This housing holds the motor of a miniature actuator and joins its rear end to its gear housing, with flat joint faces 10 mm apart. Measure x forwards from the rear face, y sideways and z up from the motor axis. The motor's sleeve is 7.98 mm in diameter and runs from x = 2.9 out through the front; the rear end's spigot, also 7.98 mm, enters 1.9 mm. Two M1.6 tie screws pass at y = 4.1, z = ±3.7. A circuit board lies at y = -4.1 and needs 1.2 mm between it and the housing for leads and sensors. The motor's terminal tab, 5.4 mm wide, lies between y = -3.1 and -2.2 and must not turn. A cover straddles the housing up to y = 2.95, with its inside at z = ±5.05. Thrust is 90 N either way, the winding gives off 2.2 W, and 1,500 are needed a year.

The housing must centre three pieces, carry heat away and leave one side open to the board. I mill it from 7075 aluminium bar, which conducts heat well, and anodise it.

One 8 mm bore runs right through, finished with a boring head, so sleeve and spigot share one axis. Both mouths have 0.3 mm lead-ins.

The board side is cut off at y = -2.8, leaving 1.3 mm between housing and board. This cut opens the bore in a window 5.7 mm wide, and its edges stop the 5.4 mm tab within about 3 degrees. Glue then holds the motor's sleeve. The sleeve stands out through the window to y = -3.99, only 0.11 mm from the board, so leads and sensors must lie beside it or behind its rear end. The spigot stands out just as far up to x = 1.9, and needs a slot or flat where they cross it.

Under the cover the core is 10 mm high, with 1 mm of wall above and below the bore. The back, from y = 3 to 6.75, is 12 mm high and holds the two 1.7 mm tie holes, with about 0.7 mm between each hole and the bore. The section is about 52 mm², so 90 N gives a mean stress under 2 MPa. The section's middle lies off the axis, which adds a few MPa of bending. Clearances set the shape, not strength.

CAD program (OpenSCAD, mm):

```openscad
/* Motor housing. */

$fn = 96;

MOTOR_X = 3.5;
FLANGE_X = 13.5;
LEAD_IN = 0.3;
BLOCK_Y = 6.75;
BLOCK_Z = 6;
BLOCK_CHAMFER = 0.9;
SPLIT_Y = 3;
CORE_Z = 5;
TIE_Y = 4.1;
TIE_Z = 3.7;
TIE_CLEAR = 1.7;
MOTOR_L = FLANGE_X - MOTOR_X;
STATOR_D = 8;
WINDOW_Y = 2.8;
BOTH = [1, -1];
eps = 0.01;

// A through bore along +x, with a lead-in at each end.
module bore(d, length, lead_in) {
    r = d / 2;
    mouth = r + lead_in + eps;
    rotate([0, 90, 0])
        rotate_extrude()
            polygon([
                [0, -eps],
                [mouth, -eps],
                [r, lead_in],
                [r, length - lead_in],
                [mouth, length + eps],
                [0, length + eps]
            ]);
}

// A rectangle across the axis, with a chamfer at both far corners.
module section(near, far, half_z, chamfer) {
    polygon([
        [near, -half_z],
        [far - chamfer, -half_z],
        [far, -half_z + chamfer],
        [far, half_z - chamfer],
        [far - chamfer, half_z],
        [near, half_z]
    ]);
}

// The housing's outer shape: a full back, and a lower core that the cover straddles.
module motor_core(length, near_y) {
    rotate([90, 0, 90])
        linear_extrude(length)
            union() {
                section(SPLIT_Y, BLOCK_Y, BLOCK_Z, BLOCK_CHAMFER);
                translate([-near_y, -CORE_Z])
                    square([near_y + SPLIT_Y + eps, 2 * CORE_Z]);
            }
}

difference() {
    motor_core(MOTOR_L, WINDOW_Y);  // leaves room under the board for leads and Hall sensors
    bore(STATOR_D, MOTOR_L, LEAD_IN);
    for (s = BOTH)
        translate([-eps, TIE_Y, s * TIE_Z])
            rotate([0, 90, 0])
                cylinder(d = TIE_CLEAR, h = MOTOR_L + 2 * eps);
}
```
